In a robot's wrist, a pair of equal bevel gears turns a drive through 90°. One design must serve both places. All distances are from the point where the axes cross.

1. Torque: 212 N m rated, 530 N m at starting peaks, both ways, at up to 750 rpm.
2. Shaft: involute spline ⌀60, module 2, 28 teeth, reaching in from behind.
3. Bearing behind the first gear's teeth: bore 90, width 52.4, starting at 96. It takes the thrust away from the crossing point.
4. A second, inner shaft runs through the first gear. Its bearing, ⌀80 × 16, sits inside this gear from 68 to 84.
5. In the other place, an M12 screw with a ⌀66 × 5 washer holds the gear on its shaft from the front, against a ⌀76 shoulder of that shaft at 168, which takes the thrust there. The shaft ends at 89.
6. Grease lubrication; 80 gears a year.

The inner bearing decides the size: an ⌀80 seat has to fit inside the toothed rim. With 20 teeth of module 8, the pitch diameter is 160 and leaves metal between the seat and the tooth roots.

At the peak, the tooth force is 530 / 0.0726 = 7.3 kN, which bends a 21 mm wide tooth to about 140 MPa. Case-hardened 16MnCr5 takes this and gives the flanks a wear surface. The blank is turned, the spline broached and the teeth ball-milled, then hardened and ground.

The hub runs back to 168, where it meets the shaft's shoulder in the other place. Its ⌀90 journal starts at a ⌀104 shoulder at 96, which passes the teeth's thrust to the bearing. The front seat is 18 mm deep. Behind it a ⌀70 recess ends at a floor at 88, where the washer clamps in the other place. One gear therefore fits both.

The part in FreeCAD (millimetres):

```python
"""Large mitre gear."""

import math

import FreeCAD as App
import Part
from FreeCAD import Vector

ORIGIN = Vector(0, 0, 0)
AXIS = Vector(0, 0, 1)
LEAD_IN = 1
PRESS = 0.01


def polar(radius, angle):
    return radius * math.cos(math.radians(angle)), radius * math.sin(math.radians(angle))


BACKLASH = 0.3
SPLINE_MODULE = 2
SPLINE_BACKLASH = 0.2


class Mitre:
    def __init__(self, module, teeth, width, front, back):
        self.module = module
        self.teeth = teeth
        self.width = width
        self.front = front  # faces, from the apex
        self.back = back


LARGE_MITRE = Mitre(8, 20, 21, 66, 92)
SMALL_HUB_END = 84
LARGE_HUB_FLOOR = 88
LARGE_HUB_SEAT = 96
LARGE_HUB_END = 168
MIDDLE_SHAFT = 60


def sketch(points):
    """A face from the corners of an outline."""
    return Part.Face(Part.makePolygon(points + points[:1]))


def turn(profile):
    """Revolves a profile (radius, z) about the z axis."""
    return sketch([Vector(r, 0, z) for r, z in profile]).revolve(ORIGIN, AXIS, 360)


def eased(profile, *corners, by=LEAD_IN):
    """The profile with a lead-in chamfer at the corners of those numbers."""
    out = []
    for k, p in enumerate(profile):
        if k not in corners:
            out.append(p)
            continue
        for q in (profile[k - 1], profile[(k + 1) % len(profile)]):
            length = math.hypot(q[0] - p[0], q[1] - p[1])
            out.append((p[0] + (q[0] - p[0]) * by / length, p[1] + (q[1] - p[1]) * by / length))
    return out


def spline_teeth(d):
    return d // SPLINE_MODULE - 2


def spline_bore(d):
    """The radius that a hub is bored to before it is broached."""
    return d / 2 - 1.75 * SPLINE_MODULE


def spline_socket(d):
    """The broach's outline for a spline of that diameter; a tooth of the shaft stands on +x."""
    teeth, pressure = spline_teeth(d), math.radians(20)
    pitch = SPLINE_MODULE * teeth / 2

    def half_angle(r):
        a = math.acos(min(pitch * math.cos(pressure) / r, 1))
        return math.degrees((math.pi * SPLINE_MODULE + SPLINE_BACKLASH) / 4 / pitch + math.tan(pressure) - pressure - math.tan(a) + a)

    radii = (spline_bore(d) + 0.1, pitch + 0.3, d / 2 + 0.3)
    return [Vector(*polar(r, 360 * k / teeth + s * half_angle(r)), 0) for k in range(teeth) for s in (-1, 1) for r in radii[::-s]]


def mitre_point(gear, height, side=0.0, scale=1.0):
    """A point of the tooth form on the back cone, height above the pitch line; scale draws it toward the apex."""
    pitch, lean = gear.module * gear.teeth / 2, math.sqrt(0.5)
    return Vector(pitch + height * lean, side, pitch - height * lean) * scale


def mitre_toe(gear):
    return 1 - gear.width / (gear.module * gear.teeth * math.sqrt(0.5))


def mitre_gap(gear):
    """Half of a gap on the back cone: (side, height) of the root's middle, the root's end, and two more points of the flank."""
    m, pressure = gear.module, math.radians(20)
    pitch = m * gear.teeth * math.sqrt(0.5)

    def flank(height):
        r = pitch + height
        a = math.acos(min(pitch * math.cos(pressure) / r, 1))
        angle = (math.pi * m + 2 * BACKLASH) / 4 / pitch - math.tan(pressure) + pressure + math.tan(a) - a
        return r * math.sin(angle), r * math.cos(angle) - pitch

    low = flank(-0.8 * m)
    return [(0, -1.3 * m), low, flank(0.1 * m), flank(1.1 * m)]


def mitre_blank(gear):
    """The toothed rim's outline (radius, z), from the front face round to the back face."""
    toe, m = mitre_toe(gear), gear.module
    tip_in, tip_out = mitre_point(gear, m, scale=toe), mitre_point(gear, m)
    return [(tip_in.x - (gear.front - tip_in.z), gear.front), (tip_in.x, tip_in.z), (tip_out.x, tip_out.z), (tip_out.x - (gear.back - tip_out.z), gear.back)]


def cut_mitre_teeth(blank, gear):
    root, low, middle, top = mitre_gap(gear)

    def section(scale):
        def at(point, s):
            return mitre_point(gear, point[1], s * point[0], scale)
        return Part.Wire([
            Part.Arc(at(top, -1), at(middle, -1), at(low, -1)).toShape(),
            Part.Arc(at(low, -1), at(root, 1), at(low, 1)).toShape(),
            Part.Arc(at(low, 1), at(middle, 1), at(top, 1)).toShape(),
            Part.LineSegment(at(top, 1), at(top, -1)).toShape(),
        ])

    gap = Part.makeLoft([section(mitre_toe(gear) - 0.08), section(1.04)], True, True)
    return blank.cut([gap.rotated(ORIGIN, AXIS, (k + 0.5) * 360 / gear.teeth) for k in range(gear.teeth)])


LARGE_MITRE_BLANK = eased([
    (spline_bore(MIDDLE_SHAFT), LARGE_HUB_FLOOR), (35, LARGE_HUB_FLOOR), (35, SMALL_HUB_END),
    (40 - PRESS, SMALL_HUB_END), (40 - PRESS, LARGE_MITRE.front),
    *mitre_blank(LARGE_MITRE),
    (52, LARGE_MITRE.back), (52, LARGE_HUB_SEAT), (45 + PRESS, LARGE_HUB_SEAT),
    (45 + PRESS, LARGE_HUB_END), (spline_bore(MIDDLE_SHAFT), LARGE_HUB_END),
], 4, 12, 13)

part = turn(LARGE_MITRE_BLANK)
part = cut_mitre_teeth(part, LARGE_MITRE)
part = part.cut(sketch(spline_socket(MIDDLE_SHAFT)).extrude(Vector(0, 0, 200)))

result = part.removeSplitter()
Part.show(result)
```
